Inside a steriliser's 300 mm bore chamber, baskets of 270 mm diameter, with slotted walls and flat floors that have 16 mm holes in rows at radii of 30, 60, 90 and 120 mm, must stand above the boiling water on a loose support that lets steam up and lifts out by hand for weekly cleaning. Taking the baskets' floor as datum, the chamber's dished bottom, a sphere of 300 mm radius, lies 65 mm lower at a radius of 127 mm; a 2 kW ring heater with its sensor, 180 mm across, reaches up to 54 mm below the datum; and a 6 mm temperature probe comes in from the wall to a radius of 92 mm, its centre 8 mm below. The load is 150 N from two full baskets, in water and steam at up to 134 °C, and 600 are made a year.

The support has to bridge the heater and stand on a curved floor. One piece of 1.5 mm 316L does it: a 280 mm disc with six legs bent down from its edge, laser cut and folded, with no welds to trap dirt.

The disc leaves 10 mm to the bore all round, so it drops in easily and steam rises past its edge. That ring is π × (150² - 140²) = 9,100 mm², and the 1.5 litres of steam a second that 2 kW boils off at 100 °C pass it at only 0.16 m/s, then enter the baskets by their slotted walls. Fifty-four holes of 12 mm add little once a basket stands centrally on them: its floor closes the row at 75 mm radius and the centre hole, and covers at least three quarters of each hole in the rows at 50 and 100 mm. The 30 mm centre hole takes a finger for lifting.

The legs stand at a radius of 126 mm, about 35 mm outside the heater. They are 30 mm wide and 65 mm long, and touch the dish with their outer corners. Shared evenly, the load is 150 / 6 = 25 N on each.

Nothing on the loose disc sets its angle, so it must be put in with the probe about midway between two legs, which stand 60 degrees apart and leave it some 20 degrees either way. A leg set down on the probe holds the disc 60 mm high on that side; it must then be lifted and turned before a basket goes in, or the load may bend the probe. The sheet's underside clears it by 3.5 mm; a rim folded down for stiffness would hit it. The notches beside the legs keep the bends from tearing into the disc.

CAD program (build123d, mm):

```python
"""Heater grid. Top face on z = 0; its feet stand on the crown."""

from math import sqrt
from build123d import *

BORE_R = 150
SHELL_Z = 325
STRAIGHT = 10
CROWN = 300
KNUCKLE = 30
CROWN_Z = sqrt((CROWN - KNUCKLE) ** 2 - (BORE_R - KNUCKLE) ** 2) - STRAIGHT  # centre of the crown, over the shell's lower edge
GRID_Z, GRID_R, GRID_T, GRID_FEET, GRID_FOOT_R, GRID_FOOT_W = 350, 140, 1.5, 6, 126, 30
X = Vector(1, 0, 0)
Z = Vector(0, 0, 1)


def flange(middle, out, up, length, rise, t, r=None):
    """A square bend and its leg, on the edge whose middle on the sheet's outer face is given."""
    r = r or t
    with BuildPart() as leg:
        with BuildSketch(Plane(middle, out, out.cross(up))):
            with Locations((0, r + t)):
                Circle(r + t)
                Circle(r, mode=Mode.SUBTRACT)
                Rectangle(r + t, r + t, align=(Align.MIN, Align.MAX), mode=Mode.INTERSECT)
            if rise > r + t:
                with Locations((r, r + t)):
                    Rectangle(t, rise - r - t, align=Align.MIN)
        extrude(amount=length / 2, both=True)
    return leg.part


t, foot = GRID_T, GRID_Z - SHELL_Z - CROWN_Z + sqrt(CROWN**2 - GRID_FOOT_R**2 - GRID_FOOT_W**2 / 4)
with BuildPart() as grid:
    with BuildSketch():
        Circle(GRID_R)
        Circle(15, mode=Mode.SUBTRACT)
        for r in (50, 75, 100):
            with PolarLocations(r, r * 6 // 25):
                Circle(6, mode=Mode.SUBTRACT)
        with PolarLocations(GRID_FOOT_R - 2 * t, GRID_FEET):
            Rectangle(40, GRID_FOOT_W + 4 * t, align=(Align.MIN, Align.CENTER), mode=Mode.SUBTRACT)
    extrude(amount=-t)
    with PolarLocations(GRID_FOOT_R - 2 * t, GRID_FEET):
        add(flange((0, 0, 0), X, -Z, GRID_FOOT_W, foot, t))

result = grid.part
```
